The owner of a robot vacuum lifts this container out, sees how full it is and empties it; it should hold 250 ml of dust beside its filters. In mm behind the wheel axle and above the floor, its pocket is 176 wide and runs from 6 to 84, with a floor at 25 behind 58.3 and a shelf at 50.1 ahead of that; a separate cover, snapped on at the sides 44 behind, may start at 76.6. There a recess in either side wall of the pocket, 15 long and 3.3 deep, makes room for the barbs and the cover's catches. Dust comes up through a mouth 60 by 18 centred at 30, ringed by a soft lip 83 by 41 that must be pressed at 55, and a rubber flap must keep it in. Air leaves to the rear, to a grille 85 wide from 35 to 67 high. Filters 100 wide, 47.6 high and 11 thick in all stand before it, with a foam gasket. A 6 mm magnet at 60 left and 76 behind reports the bin; 300,000 a year.

Clear PC shows the dust and is tough if the bin is dropped. The bin is injection moulded, parted at its rim, with slides for the outlet and the two side barbs.

The pocket gives the stepped shape: a shallow part above the brush and a deep part behind it. With 1.6 mm walls the shell holds about 360 ml; filters take some 63 ml and the cover's underside about 22 ml, which leaves about 275 ml.

The inlet is a stack that rises to 61 mm, 4 mm above the raised floor round it and 8 mm above the rest, so dust lying there doesn't run back when the fan stops. Two plain pegs on its front edge, 2 mm across and 2.8 mm high, hold the flap; once it is on, their ends are staked hot into heads 3 mm across. Barbs can't be moulded here: at 2.4 mm across over a neck of 2 mm they would catch in the core by 0.2 mm all round, and PC is too stiff to be pulled out over that step. Round the stack the floor is recessed from below to 55 mm, where it presses on the soft lip.

Two channels guide the filters in from above and hold their feet against the rear wall, round an outlet of 90 by 36 mm. Draft widens this room by 0.9 mm towards the top, more than the gasket's squeeze of 0.7 mm, so ribs under the cover must press the filters back there. The barbs stand out 0.9 mm for the cover. A small cup on the deep floor takes the magnet.

CAD program (CadQuery, mm):

```python
"""Dust bin."""

import math
import cadquery as cq

FLOOR = 25
LEAN = 0.6
SIDES = (1, -1)
MOUTH = (-30, 30, 21, 39)
STEP_Y = 58.3
BIN, BIN_TOP, BIN_STEP, BIN_WALL, INLET_SEAT, BIN_INLET_TOP = (-87.3, 87.3, 6.6, 82.4), 76.6, 51, 1.6, 55, 61
OUTLET = (-45, 45, 33, 69)
FILTER_W = 100
FILTER_Y = (78.6, 70.6, 68.6, 67.6)
CATCH_Y = 44
CATCH_Z = 63.6
BIN_MAGNET = (60, 76.2)
FLAP_PEGS = [(s * 18, MOUTH[2] - 3) for s in SIDES]  # moulded plain; staked into heads 3 across once the flap is on


def narrowing(height):
    return abs(height) * math.tan(math.radians(LEAN))


def prism(bounds, z0, z1, grow=0, on="XY"):
    """A block with corners rounded by 3, moved outward by grow, narrowing by its draft from z0 to z1."""
    x0, x1, y0, y1 = bounds

    def section(z, g):
        return (
            cq.Sketch()
            .rect(x1 - x0 + 2 * g, y1 - y0 + 2 * g)
            .vertices()
            .fillet(3 + g)
            .moved(cq.Location(cq.Vector((x0 + x1) / 2, (y0 + y1) / 2, z)))
        )

    return (
        cq.Workplane(on)
        .placeSketch(section(z0, grow), section(z1, grow - narrowing(z1 - z0)))
        .loft(ruled=True)
    )


def cones(points, d, z0, z1):
    """Round bosses, d across at z0."""
    return cq.Workplane("XY", origin=(0, 0, z0)).pushPoints(points).circle(d / 2).extrude(z1 - z0, taper=LEAN)


def bin_body(inset):
    x0, x1, y0, y1 = BIN
    shallow = prism(BIN, BIN_TOP, BIN_STEP + inset, grow=-inset)
    deep = prism((x0, x1, STEP_Y + 0.6, y1), BIN_TOP, FLOOR + inset, grow=-inset)
    return shallow.union(deep, clean=False)


def filter_channel(z0, z1):
    x, front, back = FILTER_W / 2 + 0.1, FILTER_Y[3] - 0.1, BIN[3] - 1.2

    def section(t):
        return [
            (x + t, back - t),
            (x + t, front - t),
            (x - 4 + t, front - t),
            (x - 4 + t, front - 2 + t),
            (x + 2 - t, front - 2 + t),
            (x + 2 - t, back - t),
        ]

    return (
        cq.Workplane("XY", origin=(0, 0, z0))
        .polyline(section(0))
        .close()
        .workplane(offset=z1 - z0)
        .polyline(section(narrowing(z1 - z0)))
        .close()
        .loft(ruled=True)
    )


def bin_outlet():
    return prism(OUTLET, -BIN[3] - 2, -BIN[3] + 2.7, on="XZ")


def make_dust_bin():
    """About 360 ml: a shallow part over the roller with the inlet stack, a deep part behind it with the filter's channels"""
    low = FLOOR + BIN_WALL
    barb = (
        cq.Workplane("XZ", origin=(0, CATCH_Y + 4, 0))
        .polyline([
            (BIN[1] - 0.5, CATCH_Z),
            (BIN[1] + 0.8, CATCH_Z),
            (BIN[1] + 0.8, CATCH_Z + 0.5),
            (BIN[1] - 0.5, CATCH_Z + 3),
        ])
        .close()
        .extrude(8)
    )
    channel = filter_channel(low - 0.5, BIN_TOP - 6)
    magnet = cq.Workplane("XY", origin=(*BIN_MAGNET, low)).circle(6.2 / 2).extrude(3)

    return (
        bin_body(0)
        .cut(bin_body(BIN_WALL), clean=False)
        .union(prism(MOUTH, BIN_STEP, BIN_INLET_TOP, grow=1.6), clean=False)
        .union(cones(FLAP_PEGS, 4, BIN_STEP, BIN_INLET_TOP), clean=False)
        .union(cones(FLAP_PEGS, 2, BIN_INLET_TOP, BIN_INLET_TOP + 2.8), clean=False)
        .union(cones([BIN_MAGNET], 8.6, low, low + 3), clean=False)
        .union(prism(MOUTH, BIN_STEP, INLET_SEAT + BIN_WALL, grow=13.9), clean=False)
        .union(barb, clean=False)
        .union(barb.mirror("YZ"), clean=False)
        .union(channel, clean=False)
        .union(channel.mirror("YZ"), clean=False)
        .cut(prism(MOUTH, BIN_STEP - 1, BIN_INLET_TOP), clean=False)
        .cut(prism(MOUTH, BIN_STEP - 1, INLET_SEAT, grow=12.4), clean=False)
        .cut(bin_outlet(), clean=False)
        .cut(magnet, clean=False)
    )


result = make_dust_bin()
```
